Design the deck of a portable gramophone. The spring motor hangs under it; the turntable, arm and controls are above. Positions are in mm from the case's centre, x to the right, y away from the lid's hinge.

- Case inside: 281 x 401.
- Ledges 18 x 80 under the deck at (±131.5, -42) and (±131.5, 135), each drilled in its middle for a 3 mm wood screw that holds the deck.
- Turntable hub, 25 diameter, turning: (0, 62).
- Speed shaft, 8: (-68.3, 102.7).
- Arm fitting, 42: (-108, -112).
- Needle cup, 36 with a rounded rim: (112, -62).
- Motor hangers, 7.1, with rubber washers 16 x 4 above and below: (-71, -20), (36, -15), (-20, 100). Washers are squeezed to 3.5.
- Motor's top plate: 1 below the deck. Screw heads 8 x 3.1 on it at (-64, -60), (44, -42), (20.5, 80.7), (-90, 80.7).
- Sound rises at the hinge end, right of x = -70, up to y = -92.
- Wood screws from above, 3 thick and up to 8.5 deep in the deck: brake (-98.3, 161.3), (-119, 154.3); cup cover (84, -62), (72, -69); speed scale (116.5, 147.4), (102, 187.3); arm fitting (-103.5, -86.4), (-132.4, -120.9), (-88.1, -128.7).

Motor and turntable weigh 3.5 kg; allow 5 g. 3,000 a year.

A 5 g jolt makes 3.5 kg into about 175 N between ledges 263 mm apart. Taking a strip 150 mm wide, 9 mm plywood bends with 175 x 263 / 4 / (150 x 9² / 6) = 5.7 MPa, which is low. Plywood also takes wood screws for the controls anywhere on top, through 2 mm pilot holes.

The board is 280.4 x 400.4 mm, 0.3 mm clear of each wall. The corner at the hinge end is left out for the sound, with a 12 mm radius that a router can cut.

The hub's hole is 29 mm, so the turning hub keeps 2 mm all round while the motor moves on its rubbers. The hangers pass through 10.1 mm holes for the same reason.

From below, three pockets 2.5 mm deep take the rubber washers; with the 1 mm gap that makes their squeezed 3.5 mm. Four pockets 3.5 mm deep clear the screw heads by 1.4 mm.

All of it is routed from stock sheet, then varnished, as the top is seen.

The model, in CadQuery:

```python
"""Motor board."""

from math import cos, radians, sin
import cadquery as cq


def polar(radius, angle):
    return radius * cos(radians(angle)), radius * sin(radians(angle))


def pos(x, y):
    return cq.Location((x, y, 0))


def turn(angle):
    return cq.Location((0, 0, 0), (0, 0, 1), angle)


WIDTH, LENGTH = 300, 420
PLY = 9
CLOTH = 0.5
OUT_X, OUT_Y = WIDTH / 2 - CLOTH, LENGTH / 2 - CLOTH
IN_X, IN_Y = OUT_X - PLY, OUT_Y - PLY
CLEAR_3 = 3.2
LEVER_T = 1.5
STUD_D = 6
MOUTH_X, MOUTH_Y = -70, -92  # the corner of the sound opening
BATTEN_W, BATTEN_Y = 18, (-42, 135)
CUP_AT = (112, -62)
CUP_D = 34
COVER_ARM = 28
COVER_TAIL = 8
COVER_STOP = 12
MOUNT_D = 16
MOUNT_SINK = 2.5
STANDOFF_D = 7.1
SPINDLE = (0, 62)
GOV_M, WORM_WHEEL_N, WORM_N, WORM_LEAD = 0.8, 36, 3, 22  # 12 : 1
JOURNAL = 8
MOUNTS, PLAIN_PILLARS = [(-71, -20), (36, -15), (-20, 100)], [(-64, -60), (44, -42)]


def pitch_r(module, teeth, helix=0):
    return module * teeth / cos(radians(helix)) / 2


GOV_Y = SPINDLE[1] + pitch_r(GOV_M, WORM_WHEEL_N, WORM_LEAD) + pitch_r(GOV_M, WORM_N, 90 - WORM_LEAD)
DISC_Z = 77
PAD_GAP = 0.7
PAD_T = 3
PAD_FLAT = 3.5
SPEED_AT = (SPINDLE[0] - DISC_Z + PAD_GAP + PAD_T + LEVER_T + PAD_FLAT, GOV_Y + 22)
SPEED_L = 200
SPEED_W = 10
SPEED_WAY = 20
SPEED_SWING = 4
SCALE_STOP = SPEED_L - 10
GOV_PILLARS = [(SPINDLE[0] + 20.5, GOV_Y), (SPINDLE[0] - 90, GOV_Y)]
TABLE_D = 250
HUB_D = 25
BRAKE_ARM = 25
BRAKE_W = 12
BRAKE_TAB = 9
BRAKE_WAY = 55
BRAKE_OFF = 12
BRAKE_BITE = 0.3
ARM_AT = (-108, -112)
ARM_SPIGOT = 42
ARM_BOLTS = 26
BATTENS = [(side * (IN_X - BATTEN_W / 2), y) for y in BATTEN_Y for side in (-1, 1)]
SPEED = pos(*SPEED_AT) * turn(SPEED_WAY)
BRAKE = pos(*SPINDLE) * turn(BRAKE_WAY) * pos(BRAKE_ARM, TABLE_D / 2 - BRAKE_BITE + PAD_T + BRAKE_TAB + LEVER_T / 2)
COVER = pos(CUP_AT[0] - COVER_ARM, CUP_AT[1])
COVER_STUD = -COVER_STOP, -(COVER_TAIL + STUD_D) / 2
SCALE_HOLES = [turn(side * SPEED_SWING) * pos(SCALE_STOP, side * (SPEED_W + STUD_D) / 2) for side in (-1, 1)]
STUDS = [BRAKE, COVER, BRAKE * turn(-BRAKE_OFF) * pos(-20, (BRAKE_W + STUD_D) / 2),
         COVER * pos(*COVER_STUD), *[SPEED * hole for hole in SCALE_HOLES]]
ARM_HOLES = [pos(*ARM_AT) * pos(*polar(ARM_BOLTS, angle)) for angle in (80, 200, 320)]
PILOT = 2
PILOT_HOLES = [place.toTuple()[0][:2] for place in STUDS + ARM_HOLES]

BOARD_POCKETS = [(MOUNTS, MOUNT_D + 0.5, MOUNT_SINK), (PLAIN_PILLARS + GOV_PILLARS, 11, 3.5)]

x, y = IN_X - 0.3, IN_Y - 0.3
board = (
    cq.Workplane("XY")
    .polyline([(-x, -y), (MOUTH_X, -y), (MOUTH_X, MOUTH_Y), (x, MOUTH_Y), (x, y), (-x, y)])
    .close()
    .extrude(PLY)
    .edges(cq.selectors.NearestToPointSelector((MOUTH_X, MOUTH_Y, PLY / 2)))
    .fillet(12)
)
for centres, d in (([SPINDLE], HUB_D + 4), ([SPEED_AT], JOURNAL + 4), ([ARM_AT], ARM_SPIGOT + 0.5), ([CUP_AT], CUP_D + 5),
                   (MOUNTS, STANDOFF_D + 3), (BATTENS, CLEAR_3), (PILOT_HOLES, PILOT)):
    board = board.cut(cq.Workplane("XY").pushPoints(centres).circle(d / 2).extrude(PLY))
for centres, d, depth in BOARD_POCKETS:
    board = board.cut(cq.Workplane("XY").pushPoints(centres).circle(d / 2).extrude(depth))

result = board
```
